This piece closes the body of a tracked toy that also runs upside down. Measure x aft and y right from a point on the seam, 55.2 mm ahead of the drive axis, and z up; mm.

- Lower half: six screw tubes, with seats at z -1, at x/y -98/±17, -41/±34, 70/±17; half-width 46.3 amidships.
- Two gearboxes at |y| 29.8 to 41.1, with Ø24.4 trunnions on the drive axis; both halves share a 7.9 N m knock about the vertical.
- Orange deck panel, x -88 to 18, half-width up to 27.3, foot at z 16.5, fixed from below at -55/±19 and 4.5/0; Ø3 lamp under it at -40/0.
- Two side panels with Ø3 pegs at x -11 and 7, y ±38.3.
- Battery socket at -11/27.5: hold its flange down at z 4.6.
- Warm air from the motors must leave at the tail.
- Inverted, the floor runs from z 55 at x -102 to z 32 at x 102; keep 12 clear.

Yearly need: 50,000.

Everything here can be drawn straight up or down, so the shell is moulded in ABS, parted at the seam, with 1.5 mm walls and no slides.

The deck panel has its own colour. It drops into a well whose 1.7 mm floor at z 16.5 carries its foot and the three screw holes. The surface reliefs, 0.4 to 1.5 mm high, rise along the draw.

Inside, six posts reach 1 mm past the seam into the lower half's tubes. Notched ribs match those below and clasp the gearboxes. Their mouths have a lead-in, so that the shell finds both gearboxes as it closes. Two more ribs end just above the socket's flange and trap it without a screw.

Nine air slots in the tail, 2.6 mm wide and 4.2 high, are open at the seam, so the mould needs no side core for them. Running upside down, the closest point is near x 23, where the top lies at z 25.7 and keeps 15 mm off the floor.

The part in CadQuery (millimetres):

```python
"""Upper shell."""

import math
import cadquery as cq

WHEELBASE = 204
FRONT_R, REAR_R = 44, 33            # over the cleats
TILT = math.degrees(math.asin((FRONT_R - REAR_R) / WHEELBASE))
SIDES = -1, 1
WALL = 1.5
DRAFT, BOSS_DRAFT = 1, 0.6
POST_R, PILOT_R = 2.8, 1.08         # boss for a 2.6 tapping screw
SHANK_ROOM_R = 1.42
PLAY = 0.15
BOX_MODULE = 0.6
PINION_TEETH = 10
WHEEL_TEETH = 36
POD_MODULE, CLUTCH_TEETH, IDLER_TEETH, SPROCKET_TEETH = 0.8, 25, 32, 27
BOX_STEP = BOX_MODULE * (PINION_TEETH + WHEEL_TEETH) / 2 + 0.1
IDLER_U = WHEELBASE - POD_MODULE * (SPROCKET_TEETH + IDLER_TEETH) / 2 - 0.1
DRIVE_U = IDLER_U - POD_MODULE * (CLUTCH_TEETH + IDLER_TEETH) / 2 - 0.1
LAY_X = -BOX_STEP
MOTOR_Y = 29.8
CASE_RIM = 39.6
LID_TOP = CASE_RIM + WALL
CASE_R, TRUNNION_R = 13.3, 12.2
CASE_OUTLINE = [(-79, 8), (LAY_X, CASE_R), (0, CASE_R), (19, 4.2)]   # circles: end of the stay, both large gears, tail
CASE_NOSE, STAY_FOOT = -45, 36.3    # ahead of its nose the lid runs on as a channel, the stay, past the battery bay
BULKHEADS = [(20.5, 20, MOTOR_Y), (CASE_NOSE + 1.2, 16, MOTOR_Y), (-74, 31.5, STAY_FOOT), (-78, 31.5, STAY_FOOT)]
FRONT_ROWS = [(-116, 30.5, 7, 28, 9.5), (-111, 31.8, 9.5, 29, 12.5), (-79, 38.5, 18, 34.5, 22.1), (-69, 41.5, 19.5, 37.5, 24.6), (-63, 42.5, 20.5, 38, 26),
              (-50, 43, 20.5, 38, 26.3), (-44, 45.7, 20, 41, 26.4), (-28, 45.7, 20, 40, 26.7), (-9, 28, 21, 21, 26.5), (23, 21.5, 20.5, 14, 25.7), (30, 15, 19.5, 8.5, 24), (57, 9, 14, 5.5, 18)]
KEEL_ROWS = [(-120, 7, 6.5, 5.5, 8.8), (-113, 9, 11.5, 7.2, 13.8), (-98, 9.6, 16.5, 8, 18.6), (-89, 9.8, 17.5, 8.2, 20.4)]
SILL_ROWS = [(-114.5, 32.6, 5, 30, 7.2), (-79, 41, 9.5, 38.5, 12.5), (-64, 43.4, 10.5, 40.5, 14)]
BASE_ROWS = [(-34, 46.3, 9, 42, 16.5), (60, 46.3, 9, 42, 16.5), (79, 45, 7.5, 41, 13), (85, 42, 4, 39, 7.5)]
HAUNCH_ROWS = [(19.5, 41, 15.5, 27, 21.4), (26, 41, 15.5, 26, 21), (44, 40, 15, 23, 18.2), (57, 38, 14, 22, 17.2)]
BLEND = 0.3                         # share of a facet that the rounding of its edge takes
SHELF = BASE_ROWS[0][4]
WINDOW = [(-88.5, 8.3), (-80.5, 9), (-80.5, 21.5), (-63, 26.7), (-27, 27.5), (-12, 13.8), (19, 7)]
RELIEFS = [([(-112.5, 9.5), (-112.5, 17), (-109.5, 21), (-93.5, 22), (-93.5, 9.5)], 0.7), ([(-94, 9), (-94, 21.5), (-85, 21.5), (-81, 18), (-81, 9.4), (-88.8, 8.7)], 1.5),
           ([(-115, 24), (-115, 27.4), (-111, 28.4), (-82, 33.3), (-82, 23.4), (-88, 23.8)], 0.9), ([(-81, 23.6), (-81, 33.8), (-77.8, 34.5), (-77.8, 24.2)], 0.4),
           ([(47, 9.5), (60.5, 5.5), (83, 3.5), (83, 18), (63, 19.5), (61.5, 13.5)], 1.4), ([(57.5, 27), (63, 23), (83, 21), (83, 38), (62, 39.5)], 0.9),
           ([(35.5, 35), (38.8, 35), (48, 19), (45, 19)], 0.8), ([(44.5, 36), (48, 36), (60.5, 16), (57.3, 16)], 0.8), ([(27, 35.5), (27, 38), (52, 38), (53, 35.5)], 0.5),
           ([(48.8, 32.5), (50.5, 29.8), (60, 29.8), (60.5, 32.5)], 0.6)]
HAUNCH_DIMPLE = (26.5, 29.5), 1.3
TAIL_VENTS, TAIL_VENT = [(BASE_ROWS[-1][0] - 1, 6 * k) for k in range(-4, 5)], (5, 2.6, 4.2)   # let the motors' air out
DIAMOND = [(31, 6.5), (38, 7), (55, 4.8), (58, 2)]
NOSE_NOTCH = [(-118, 10.5), (-118, 23), (-110.5, 22.6), (-113.5, 17.5), (-113.5, 10.5)]
BODY_SCREWS = [(x, s * y) for x, y in ((-98, 17), (-41, 34), (70, 17)) for s in SIDES]
BODY_JOIN = 1
DECK_SCREWS = [(-55, -19), (-55, 19), (4.5, 0)]
DECK_LAMP = -40, 0
LOUVRE_PEGS = [(-11, 38.3), (7, 38.3)]
BAY_X = (-28.5, 6.5)
BAY_ROOF = 1.5
BAY_WALL = 1.6
BAY_MID = sum(BAY_X) / 2
SOCKET_AT, SOCKET, SOCKET_FLANGE = (BAY_MID, 27.5), (7.2, 12.2), 1.5   # its flange is trapped by two ribs of the upper shell


def sin(angle):
    return math.sin(math.radians(angle))


def cos(angle):
    return math.cos(math.radians(angle))


def tan(angle):
    return math.tan(math.radians(angle))


def polar(radius, angle, at=(0, 0)):
    return at[0] + radius * cos(angle), at[1] + radius * sin(angle)


def flip(points):
    return [(x, -y) for x, y in reversed(points)]


def both(half):
    """The outline of which half is the side above the x axis."""
    return [*half, *flip(half)]


def around(at, length, width):
    return box(at[0] - length / 2, at[0] + length / 2, at[1] - width / 2, at[1] + width / 2)


def pair(points):
    return [points, flip(points)]


def box(x0, x1, y0, y1):
    return [(x0, y0), (x1, y0), (x1, y1), (x0, y1)]


def inset(points, distance):
    """The outline with each side moved inward."""
    corners = [cq.Vector(*p) for p in points]
    sides = list(zip(corners, corners[1:] + corners[:1]))
    hand = math.copysign(1, sum(a.cross(b).z for a, b in sides))
    normals = [cq.Vector(0, 0, hand).cross(b - a).normalized() for a, b in sides]
    moved = [p + (m + n) * (distance / (1 + m.dot(n))) for p, m, n in zip(corners, normals[-1:] + normals, normals)]
    return [(p.x, p.y) for p in moved]


def gather(parts):
    """All the parts as one compound."""
    return cq.Workplane(obj=cq.Compound.makeCompound([solid for part in parts for solid in part.solids().vals()]))


def pad(points, z0, z1, slope=DRAFT):
    """A drafted pad or pocket that has the outline at z0 and narrows toward z1."""
    root = [(x, y, z0) for x, y in points]
    tip = [(x, y, z1) for x, y in inset(points, abs(z1 - z0) * tan(slope))]
    flanks = [[root[k - 1], root[k], tip[k], tip[k - 1]] for k in range(len(points))]
    faces = [cq.Face.makeFromWires(cq.Wire.makePolygon(corners, close=True)) for corners in [root, tip, *flanks]]
    return cq.Workplane(obj=cq.Solid.makeSolid(cq.Shell.makeShell(faces)))


def turned(profile, at=(0, 0)):
    """A body of revolution from (radius, z) corners."""
    return cq.Workplane("XZ").polyline(profile).close().revolve(360, (0, 0, 0), (0, 1, 0)).translate((*at, 0))


def cone(at, radius, z0, z1, slope=DRAFT):
    """A drafted round boss or recess that has the radius at z0 and narrows toward z1."""
    return turned([(0, z0), (radius, z0), (radius - abs(z1 - z0) * tan(slope), z1), (0, z1)], at)


def seat(at, diameter, mouth, floor, lead=0.3, slope=0, flare=0.3):
    """A hole for a pin, bush or screw, with a lead-in at its mouth."""
    r, start = diameter / 2, mouth + math.copysign(lead, floor - mouth)
    return turned([(0, mouth), (r + flare, mouth), (r, start), (r - abs(floor - start) * tan(slope), floor), (0, floor)], at)


def post_radius(length):
    return POST_R + abs(length) * tan(BOSS_DRAFT)


def post(at, root, tip):
    return cone(at, post_radius(tip - root), root, tip, BOSS_DRAFT)


def pilot(at, tip, floor):
    return seat(at, 2 * PILOT_R, tip, floor, slope=BOSS_DRAFT)


def chain(plane, circles):
    """The outline round circles (x, radius) on the x axis, from the front to the rear."""
    angles = [math.degrees(math.acos((r0 - r1) / (x1 - x0))) for (x0, r0), (x1, r1) in zip(circles, circles[1:])]

    def on(k, angle):
        return polar(circles[k][1], angle, (circles[k][0], 0))

    outline = cq.Workplane(plane).moveTo(*on(0, -angles[0])).threePointArc(on(0, 180), on(0, angles[0]))
    for k, (a, b) in enumerate(zip(angles, angles[1:] + [-angles[-1]]), 1):
        outline = outline.lineTo(*on(k, a)).threePointArc(on(k, (a + b) / 2), on(k, b))
    for k in range(len(angles) - 1, 0, -1):
        a, b = -angles[k], -angles[k - 1]
        outline = outline.lineTo(*on(k, a)).threePointArc(on(k, (a + b) / 2), on(k, b))
    return outline.close()


def blended(corners):
    """A closed section whose corners are rounded, all but the first and the last."""
    corners = [cq.Vector(*p) for p in corners]
    edges, last = [], corners[0]
    for before, corner, after in zip(corners, corners[1:], corners[2:]):
        reach = BLEND * min((corner - before).Length, (after - corner).Length)
        start, end = (corner + (p - corner).normalized() * reach for p in (before, after))
        edges += [cq.Edge.makeLine(last, start), cq.Edge.makeBezier([start, corner, end])]
        last = end
    return cq.Wire.assembleEdges(edges + [cq.Edge.makeLine(last, corners[-1]), cq.Edge.makeLine(corners[-1], corners[0])])


def hull(rows, wall=0.0):
    """An armoured body with blended edges through rows; with a wall, the room inside it."""
    sections = []
    for k, (x, width, side, top, height) in enumerate(rows):
        steps = [(a, b) for a, b in zip(rows, rows[1:]) if rows[k] in (a, b)]
        across, up = (wall * max(math.hypot(1, (b[i] - a[i]) / (b[0] - a[0])) for a, b in steps) for i in (1, 4))
        end, foot = (k == 0) - (k == len(rows) - 1), -6 if wall else 0
        side = min(side - up / 2, height - up - 0.8)
        half = [(width - across - foot * tan(2), foot), (width - across - side * tan(2), side), (min(top - across * 0.6, width - across - 1.5), height - up)]
        corners = [(x + end * (wall + z * tan(2)), y, z) for y, z in half + [(-y, z) for y, z in reversed(half)]]
        sections.append(blended(corners))
    return cq.Workplane(obj=cq.Solid.makeLoft(sections, True))


DRIVE_X = -WHEELBASE / 2 + DRIVE_U * cos(TILT)
GEARBOX = cq.Plane(origin=(DRIVE_X, 0, 0), xDir=(cos(TILT), 0, -sin(TILT)), normal=(0, -1, 0))


def trunnion_seats():
    """The half-round openings in which the shells clamp the trunnions."""
    return [cq.Workplane("XZ", origin=(DRIVE_X, s * (LID_TOP + 5), 0)).circle(TRUNNION_R + 0.03).extrude(4.5, both=True) for s in SIDES]


def cradles():
    """The bulkheads in whose notches the gearboxes lie, with a lead-in at each notch's mouth."""
    outline, ribs = chain(GEARBOX, [(x, r + PLAY) for x, r in CASE_OUTLINE]).extrude(50, both=True), []
    for along, end, face in BULKHEADS:
        middle = GEARBOX.toWorldCoords((along, 0, 0))
        tip = max(0.1, middle.z + 0.3)
        flank = [(1.1, tip - 0.1), (0.2, tip + 1), (0.05, tip + 14)]
        notch = [(face - gap, z) for gap, z in flank] + [(LID_TOP + gap, z) for gap, z in reversed(flank)]
        for s in SIDES:
            room = (
                cq.Workplane("YZ", origin=(middle.x, 0, 0))
                .polyline([(s * y, z) for y, z in notch]).close()
                .extrude(2, both=True)
                .intersect(outline)
            )
            ribs.append(pad(box(middle.x - 0.6, middle.x + 0.6, s * end, s * 48), tip, 27, -BOSS_DRAFT).cut(room))
    return ribs


def tail_vents():
    return [pad(around(at, *TAIL_VENT[:2]), 0, TAIL_VENT[2], 3) for at in TAIL_VENTS]


hulls = FRONT_ROWS, KEEL_ROWS, SILL_ROWS, BASE_ROWS, HAUNCH_ROWS
skin, room, limit = (hull(hulls[0], wall).union(gather([hull(rows, wall) for rows in hulls[1:]]), clean=False) for wall in (0, WALL, WALL / 2))
reliefs = [(pair(outline), lift) for outline, lift in RELIEFS] + [([both(DIAMOND)], 0.7)]
floor = SHELF - WALL - 0.2

raised = [
    gather([pad(p, 5, 30, 1.5) for p in outlines]).intersect(skin.translate((0, 0, lift)), clean=False)
    for outlines, lift in reliefs
]
notches = gather([pad(p, 7.6, 18, -3) for p in pair(NOSE_NOTCH)]).cut(hull(FRONT_ROWS).translate((0, 0, -0.8)), clean=False)
(dimple_x, dimple_y), dimple_r = HAUNCH_DIMPLE
dimples = gather([cone((dimple_x, s * dimple_y), dimple_r, 15, 23, -3) for s in SIDES]).cut(hull(HAUNCH_ROWS).translate((0, 0, -0.5)), clean=False)
shell = skin.union(gather(raised), clean=False).cut(gather([notches, dimples, room]).solids(), clean=False)

# the well of the deck panel
inner = [pad(inset(both(WINDOW), -1.6), floor, 30, -DRAFT)]
holes = [pad(both(WINDOW), SHELF, 30, -DRAFT)]

# posts, ribs and holes
inner += [post(at, 27, -BODY_JOIN) for at in BODY_SCREWS] + cradles()
inner += [
    pad(around((SOCKET_AT[0], SOCKET_AT[1] + s * (SOCKET[1] / 2 + 0.85)), SOCKET[0], 1.1), BAY_ROOF + BAY_WALL + SOCKET_FLANGE + 0.1, 27, -BOSS_DRAFT)
    for s in SIDES
]
holes += [pilot(at, -BODY_JOIN, depth) for at, depth in zip(BODY_SCREWS, (14, 14, 22, 22, 12.5, 12.5))]
holes += [cone(at, SHANK_ROOM_R, floor, SHELF, 0) for at in DECK_SCREWS]
holes += [cone(DECK_LAMP, 1.54, floor, SHELF, 0), *trunnion_seats(), *tail_vents()]
holes += [seat((x, s * y), 3.08, SHELF, floor) for x, y in LOUVRE_PEGS for s in SIDES]
shell = shell.union(gather(inner).intersect(limit, clean=False), clean=False).cut(gather(holes).solids())

result = shell
```
